- 900 a year: three on each welding robot, at the ends of its cable conduits.
- Holds one end of a corrugated conduit, Ø32 outside and Ø26 inside. The conduit must be free to swivel as the arm moves, but must not pull out.
- Datum: the mounting face, z away from it.
- Mounts on plates 2.28 mm thick with a Ø31 hole, or 6.35 mm thick with a Ø28 hole. M4 screws come through the plate on Ø41 at 30°, 150° and 270°, and stand out 5.7 mm.
- Leads run through the middle and move a little; no sharp edges.
- Spatter, dust and an occasional hard pull by hand.

The conduit has to turn yet stay in, so it isn't clamped. It lies in a 32.5 mm bore, 0.25 mm clear all round, and an M5 set screw reaches into one corrugation. That screw sits at z 12 and 90°, midway between two of the mounting threads.

A shoulder at z 6 stops the conduit's end. Below it the way is Ø28, wider than the conduit's own bore, with a 1.5 mm chamfer where the leads leave.

The body is Ø50, so the M4 threads on Ø41 have 2.5 mm of metal outside and 2.2 mm inside. They are 8 mm deep for the 5.7 mm of screw. Beyond z 18 the body steps down to Ø45, and it ends at 26, which leaves 20 mm to guide the conduit.

Turned from 6061-T6, then drilled, tapped and anodised: it is light and doesn't rust. At 900 a year a mould isn't worth its price.

CAD program (FreeCAD, mm):

```python
"""Conduit fitting."""

import math

import FreeCAD as App
import Part
from FreeCAD import Vector

LEFT = Vector(0, 1, 0)
UP = Vector(0, 0, 1)


def polar(radius, degrees):
    return radius * math.cos(math.radians(degrees)), radius * math.sin(math.radians(degrees))


def ring(circle, count, start=0):
    return [Vector(*polar(circle / 2, start + 360 * k / count), 0) for k in range(count)]


PITCH = {4: 0.7, 5: 0.8}
DRILL_POINT = 140


def section(*corners):
    """Half the section of a round piece, from corners (diameter, z) or (diameter, z, chamfer)."""
    points = [Vector(x, 0, z) for x, z in chamfered([(c[0] / 2, *c[1:]) for c in corners])]
    return Part.Face(Part.makePolygon(points + points[:1]))


def chamfered(corners):
    points = []
    for k, corner in enumerate(corners):
        if len(corner) == 2:
            points.append(corner)
            continue
        for other in (corners[k - 1], corners[(k + 1) % len(corners)]):
            share = corner[2] / math.dist(corner[:2], other[:2])
            points.append((corner[0] + (other[0] - corner[0]) * share, corner[1] + (other[1] - corner[1]) * share))
    return points


def point_of(d):
    return d / 2 / math.tan(math.radians(DRILL_POINT / 2))


def tap_drill(m):
    return round(m - PITCH[m] + 0.01, 1)


def tapped(place, way, m, depth):
    """The metal that a tapped hole takes away, from `place` inward along `way`."""
    core, deep = tap_drill(m), depth + 2 * PITCH[m]
    thread = Part.makeCylinder(m / 2, depth, place, way)
    drill = Part.makeCylinder(core / 2, deep, place, way)
    point = Part.makeCone(core / 2, 0, point_of(core), place + way * deep, way)
    return thread.multiFuse([drill, point]).removeSplitter()


THICK = 6.35
CONDUIT_D = 32
CONDUIT_BORE = 26
CLAMP_D = 50
CLAMP_CIRCLE = 41
CLAMP_LONG = 26
CLAMP_SHOULDER = 6
CONDUIT_SET = Vector(0, CLAMP_D / 2, 12)
CLAMP_SCREW = 4
CLAMP_SCREW_LONG = 12
CLAMP_DEPTH = math.ceil(CLAMP_SCREW_LONG - THICK + 2 * PITCH[CLAMP_SCREW])

outside = [(CLAMP_D, 0, 1), (CLAMP_D, 18, 1), (CLAMP_D - 5, 18), (CLAMP_D - 5, CLAMP_LONG, 2)]
inside = [(CONDUIT_BORE + 2, 0, 1.5), (CONDUIT_BORE + 2, CLAMP_SHOULDER),
          (CONDUIT_D + 0.5, CLAMP_SHOULDER), (CONDUIT_D + 0.5, CLAMP_LONG, 1.5)]

part = section(*outside, *inside[::-1]).revolve(Vector(0, 0, 0), UP, 360)

# Conduit clamp screws
for place in ring(CLAMP_CIRCLE, 3, -90):
    part = part.cut(tapped(place, UP, CLAMP_SCREW, CLAMP_DEPTH))

# conduit screw
part = part.cut(tapped(CONDUIT_SET, -LEFT, 5, 11))

result = part
Part.show(result)
```
